Users of a rented robot plug in on top of its outer arm, at a panel under the cover's window that takes three M12 air fittings, an M20 network socket, a 15-pole D-sub, a 10 mm lamp, a 12 mm button and, on the elbow axis, the M32 cable elbow. In mm from that axis and the arm's underside, x rearward, its outer face lies at z 187.9 and slopes down by 10° forward of x −68; M4 cover screws come at (−28, ±24) and 55 down the slope at y ±21, a stay's M3 bolts 51 down it at y ±7.5, and a rear bracket leaning 3° forward, its front face near x 29 at z 164, takes two M3 screws at z 164 and 174. A 19.4 mm cable bundle comes down the axis and must be anchored near z 132, above a 40 mm square motor that ends at z 99, with thin leads guided on down beside it. The load is 25 N at the elbow; 4,000 a year.

Panel, rear leg and cable anchor can be one sheet, and that gives the bundle a steel anchor in line with the cable elbow. I use 2 mm DC01, laser cut, bent four times and zinc plated.

The first bend follows the cover's 10° slope and the second turns down the rear. Two more step the leg forward into a tongue, whose face stands 10.7 mm behind the axis. With 1 mm of tape round it, the 19.4 mm bundle just touches that face. Two pairs of slots, 9 mm apart in height, take its ties.

The tongue's main part ends at z 120, 21 mm over the motor. Only a 14 mm wide finger goes on down to z 64, beside the motor, with smaller slots for the thin leads.

The air fittings and network socket sit on the slope, and the D-sub, lamp, button and cable elbow on the flat. Clinch nuts take the bracket's screws, and the sheet itself is tapped M4 for the cover's four, so these need no spanner behind the sheet. The cover's screws come 4.5 to 5 mm from the edge, where an M4 clinch nut wants about 7 mm, or the edge bulges and the nut grips less. At the front the cover's wall leaves no room for a longer sheet. The 2 mm hold nearly three pitches of thread, good for about 3 kN, and a cover screw tightened to 0.8 N m pulls about 1 kN.

The part in CadQuery (millimetres):

```python
"""User panel. The cable bundle is tied to its tongue, which hangs under the cable elbow."""

import math
import cadquery as cq

CLINCH = {3: (4.2, 6.3, 1.5), 4: (5.4, 7.9, 2)}  # self-clinching nuts: hole, body, height


def tan(degrees):
    return math.tan(math.radians(degrees))


def both(*points):
    """The points and their mirror images in the robot's middle plane."""
    return [(x, side * y) for x, y in points for side in (1, -1)]


def closed(half):
    """A whole outline from its half on +y."""
    return [*half, *[(x, -y) for x, y in half[::-1] if y]]


BASE_H = 163.6
DUCT_THREAD = 32
AIR_THREAD, LAN_THREAD, LAMP_THREAD, BUTTON_THREAD, PANEL_PLAY = 12, 20, 10, 12, 0.3
DSUB_CUTOUT, DSUB_POSTS = (27.5, 10.5), 33.3  # DA-15, IEC 60807
PLAN = [(-218.6, 0), (-213.5, 21.6), (-204, 34.7), (-190, 44.2), (-160, 51), (-114, 58.7), (-69, 62), (-39, 61), (-16, 57.3), (6, 50.5), (26, 42), (36.5, 34.5), (40, 24)]
WALL = 2.5
STEP_Z = 37
TOP_Z = 190.4
CREST_X = -68
TOP_SLOPE = 10
REAR_LEAN = 3
CREST = cq.Plane(origin=(CREST_X, 0, TOP_Z), xDir=(1, 0, tan(TOP_SLOPE)), normal=(-tan(TOP_SLOPE), 0, 1))
TOP = cq.Plane(origin=(0, 0, TOP_Z), xDir=(1, 0, 0), normal=(0, 0, 1))
REAR_WALL = cq.Plane(origin=(PLAN[-1][0], 0, STEP_Z), xDir=(0, 1, 0), normal=(1, 0, tan(REAR_LEAN)))
CREST_SCREWS, TOP_SCREWS = both((-55, 21)), both((-28, 24))
SHEET_T, BEND_R = 2, 2
PANEL_FRONT, PANEL_LEG = 59.5, 118  # down the slope; up the rear wall
PANEL = [(-130, 20), (-124, 25.5), (-68, 28.6), (6, 29.3), (21, 17), (35, 17)]
TOP_AIR, TOP_LAN, TOP_BOLTS = [(-38, -14.5), (-14.5, -13), (-10.5, 14)], (-32.5, 8), both((-51, 7.5))  # on the slope
TOP_DSUB, LAMP, BUTTON = (-56, 0), (-36, -9.5), (-36, 10.5)
LAP_SCREWS = [(0, 127), (0, 137)]
PANEL_Z = TOP_Z - WALL
CUT_DEPTH = 10


class Anchor:
    def __init__(self, bundle, land, slot, pitch):
        self.bundle = bundle
        self.land = land  # between the slots
        self.slot = slot  # wide, high
        self.pitch = pitch  # of its two ties


BUNDLE_D = 19.4
WRAP_T = 1
MAIN_ANCHOR = Anchor(BUNDLE_D + 2 * WRAP_T, 14, (2.5, 5.8), 9)
SMALL_ANCHOR = Anchor(6.4, 6, (2, 3.5), 25)  # for the leads that go down to the brake, the board and the frame
TONGUE_X, TONGUE_Z = MAIN_ANCHOR.bundle / 2, 147  # the user panel's rear leg steps forward to just behind the elbow axis, and ends in this tongue
TONGUE = [(17, 165), (17, 120), (-22, 120), (-22, 64), (-36, 64), (-36, 124), (-17, 140), (-17, 165)]
ARM_ANCHOR, FINGER_ANCHOR = (0, 0, 132), (TONGUE_X - SMALL_ANCHOR.bundle / 2, -29, 82.5)


def bent(line):
    """A wide sheet, one face of which follows the line of (x, z), with the metal to its right."""
    line = [cq.Vector(*p) for p in line]
    ways = [(b - a).normalized() for a, b in zip(line, line[1:])]
    inward = [cq.Vector(w.y, -w.x) for w in ways]
    mitres = [inward[0], *[(a + b) * (1 / (1 + a.dot(b))) for a, b in zip(inward, inward[1:])], inward[-1]]
    inner = [p + m * SHEET_T for p, m in zip(line, mitres)]
    outside = [SHEET_T if a.dot(b) > 0 else 0 for a, b in zip(inward, ways[1:])]
    sheet = cq.Workplane("XZ", origin=(0, BASE_H, 0)).polyline([*line, *inner[::-1]]).close().extrude(2 * BASE_H)
    for p, q, more in zip(line[1:], inner[1:], outside):
        sheet = sheet.edges(cq.selectors.NearestToPointSelector((p.x, 0, p.y))).fillet(BEND_R + more)
        sheet = sheet.edges(cq.selectors.NearestToPointSelector((q.x, 0, q.y))).fillet(BEND_R + SHEET_T - more)
    return sheet


def tie_slots(place, anchor):
    """Through the sheet, from its face toward the bundle."""
    wide, high = anchor.slot
    return (
        cq.Workplane("YZ", origin=place)
        .workplane(offset=anchor.bundle / 2)
        .rarray(anchor.land + wide, anchor.pitch, 2, 2)
        .rect(wide, high)
        .extrude(SHEET_T)
    )


def rear_point(z, depth):
    """(x, z) on a face that lies so deep under the cover's rear wall."""
    return PLAN[-1][0] - (z - STEP_Z) * tan(REAR_LEAN) - depth / math.cos(math.radians(REAR_LEAN)), z


def side_view(plane, x, y, z):
    point = plane.toWorldCoords((x, y, z))
    return point.x, point.z


PANEL_LINE = [side_view(CREST, -PANEL_FRONT, 0, -WALL), (CREST_X + WALL * tan(TOP_SLOPE / 2), PANEL_Z), rear_point(PANEL_Z, WALL + SHEET_T), side_view(REAR_WALL, 0, PANEL_LEG, -WALL - SHEET_T),
              *[(TONGUE_X + SHEET_T, z) for z in (TONGUE_Z, min(z for _, z in TONGUE))]]

tongue = (
    cq.Workplane("YZ")
    .polyline(TONGUE)
    .close()
    .extrude(PLAN[-1][0])
    .edges("|X")
    .filter(lambda e: e.Center().z < TONGUE_Z)
    .fillet(3)
)
outline = (
    cq.Workplane("XY", origin=(0, 0, TONGUE[0][1]))
    .polyline(closed(PANEL))
    .close()
    .extrude(TOP_Z - TONGUE[0][1])
    .union(tongue)
)
dsub = (
    cq.Workplane(TOP)
    .center(*TOP_DSUB)
    .rect(DSUB_CUTOUT[1], DSUB_CUTOUT[0])
    .extrude(-CUT_DEPTH)
    .edges("|Z")
    .fillet(2)
)

panel = (
    bent(PANEL_LINE)
    .intersect(outline)
    .cut(tie_slots(ARM_ANCHOR, MAIN_ANCHOR))
    .cut(tie_slots(FINGER_ANCHOR, SMALL_ANCHOR))
    .cut(dsub)
)

# on the slope: connectors, cover screws, stay bolts
panel = (
    panel.copyWorkplane(cq.Workplane(CREST))
    .pushPoints(TOP_AIR).hole(AIR_THREAD + PANEL_PLAY, CUT_DEPTH)
    .pushPoints([TOP_LAN]).hole(LAN_THREAD + PANEL_PLAY, CUT_DEPTH)
    .pushPoints(CREST_SCREWS).hole(4, CUT_DEPTH)  # the four cover screws lie too near the edge for clinch nuts
    .pushPoints(TOP_BOLTS).hole(3.8, CUT_DEPTH)
)

# on the level top: lamp, button, duct, D-sub posts, cover screws
panel = (
    panel.copyWorkplane(cq.Workplane(TOP))
    .pushPoints([LAMP]).hole(LAMP_THREAD + PANEL_PLAY, CUT_DEPTH)
    .pushPoints([BUTTON]).hole(BUTTON_THREAD + PANEL_PLAY, CUT_DEPTH)
    .pushPoints([(0, 0)]).hole(DUCT_THREAD + PANEL_PLAY, CUT_DEPTH)
    .pushPoints(both((TOP_DSUB[0], DSUB_POSTS / 2))).hole(2 * 1.6, CUT_DEPTH)
    .pushPoints(TOP_SCREWS).hole(4, CUT_DEPTH)
)

# in the rear leg: clinch nuts for the bracket screws
panel = (
    panel.copyWorkplane(cq.Workplane(REAR_WALL))
    .pushPoints(LAP_SCREWS).hole(CLINCH[3][0], CUT_DEPTH)
)

result = panel
```
